The front board of a table base, between two corner legs. Datum: mid-length, at the underside of the table top.
- Leg seats lie 382.5 mm to each side. Each has a slot 8 mm wide and 21 mm deep, open above, with its floor 100 mm down and rounded to 3.5 mm. The board must drop in from above, and is glued there.
- A beech sleeve, 42 mm wide and 85 mm high with 4 mm corners, slides through it, centred 59 mm down. It needs 1 mm of play both ways.
- A 12 mm peg that stands 9 mm out of each side of the sleeve stops against the back.
- A leg parks against the front.
- The top is held fast by 4 × 60 mm screws at ±120 and ±340 mm, which must enter it by 14 mm.
- Load: 298 N up or down from the sleeve.
- Knee room below is wanted.
- Heated rooms, low cost; 100 a year.

The sleeve needs a window 43 × 86 mm, and this sets the board's height. At 115 mm there are 16 mm left above the window and 13 mm below; more would only cost knee room. With 298 N in the middle of the lower strip, 298 × 43 / 4 over 563 mm³ gives under 6 MPa, along the grain. Pine 20 mm thick carries that.

The tenons are 7.8 mm thick, 20 mm long and flush with the top edge, so the board drops straight into the open slots.

A 60 mm screw can't cross 115 mm of wood. Each gets a 10 mm counterbore from below, with its head seated 69 mm up; 46 mm of apron and 14 mm of top then take the screw. The counterbore leaves 5 mm of wood on each side.

Planed board is routed for window and tenons, drilled, and painted, with the window kept bare, and the tenons and their shoulders too, for the glue. The lower edges are eased to 2 mm.

The part in CadQuery (millimetres):

```python
"""Long apron. The origin is the middle of the board, 57.5 mm below the underside of the table top; x runs along the board, z up."""

import math
import cadquery as cq

HEIGHT = 720
BOARD = 20
EASE = 2
UNDER = HEIGHT - BOARD
HEAD = 8
CLEAR = 4.5
APRON_SCREW = 60
BITE = 14
LEG = 46
LEG_Y = 405
APRON_H = 115
APRON_Z = UNDER - APRON_H / 2
FLAT = LEG / math.sqrt(2) - BOARD / 2  # the long apron's seat, from the corner leg's middle
LONG_L = 2 * (LEG_Y - FLAT)
SLIP_TENON = (8, 100, 20)
SLIP_UP = (APRON_H - SLIP_TENON[1]) / 2  # the slip tenon is flush with the apron's top
FIT = 0.2
MORTISE_R = 3.5  # tenons are rounded to fill their routed mortises
RAIL_Z = 641
SLEEVE_W = 42
SLEEVE_H = 85
SLEEVE_R = 4
WINDOW_PLAY = 1
WINDOW_W, WINDOW_H = SLEEVE_W + WINDOW_PLAY, SLEEVE_H + WINDOW_PLAY
APRON_SCREW_Y = (-340, -120, 120, 340)
HEAD_DEPTH = APRON_H + BITE - APRON_SCREW
COUNTERBORE, COUNTERBORE_DEPTH, DRILL_POINT = 10, HEAD_DEPTH - 0.5, 118


def tenon(thick, high, long):
    """Stands out along +x from its shoulder."""
    return (
        cq.Workplane("XY")
        .box(long, thick - FIT, high - FIT, centered=(False, True, True))
        .edges("|X")
        .fillet(MORTISE_R)
    )


def apron_board(length, joint, up=0):
    """An apron along x with a tenon at each end."""
    tongue = tenon(*joint).translate((length / 2, 0, up))
    return (
        cq.Workplane("XY")
        .box(length, BOARD, APRON_H)
        .faces("<Z")
        .edges("|X")
        .fillet(EASE)
        .union(tongue)
        .union(tongue.rotate((0, 0, 0), (0, 0, 1), 180))
    )


def window():
    """The opening along y in which the sleeve runs."""
    return (
        cq.Workplane("XY")
        .box(WINDOW_W, 2 * BOARD, WINDOW_H)
        .edges("|Y")
        .fillet(SLEEVE_R)
        .translate((0, 0, RAIL_Z - APRON_Z))
    )


apron = apron_board(LONG_L, SLIP_TENON, SLIP_UP).cut(window())

# counterbored screws hold the top fast
screws = [(at, 0) for at in APRON_SCREW_Y]
for depth, across, angle in ((COUNTERBORE_DEPTH, COUNTERBORE, DRILL_POINT), (HEAD_DEPTH, HEAD, 90)):
    apron = (
        apron.faces("<Z")
        .workplane()
        .pushPoints(screws)
        .hole(across, depth)
        .faces("<Z")
        .workplane(offset=-depth)
        .pushPoints(screws)
        .cskHole(CLEAR, across, angle)
    )

result = apron
```
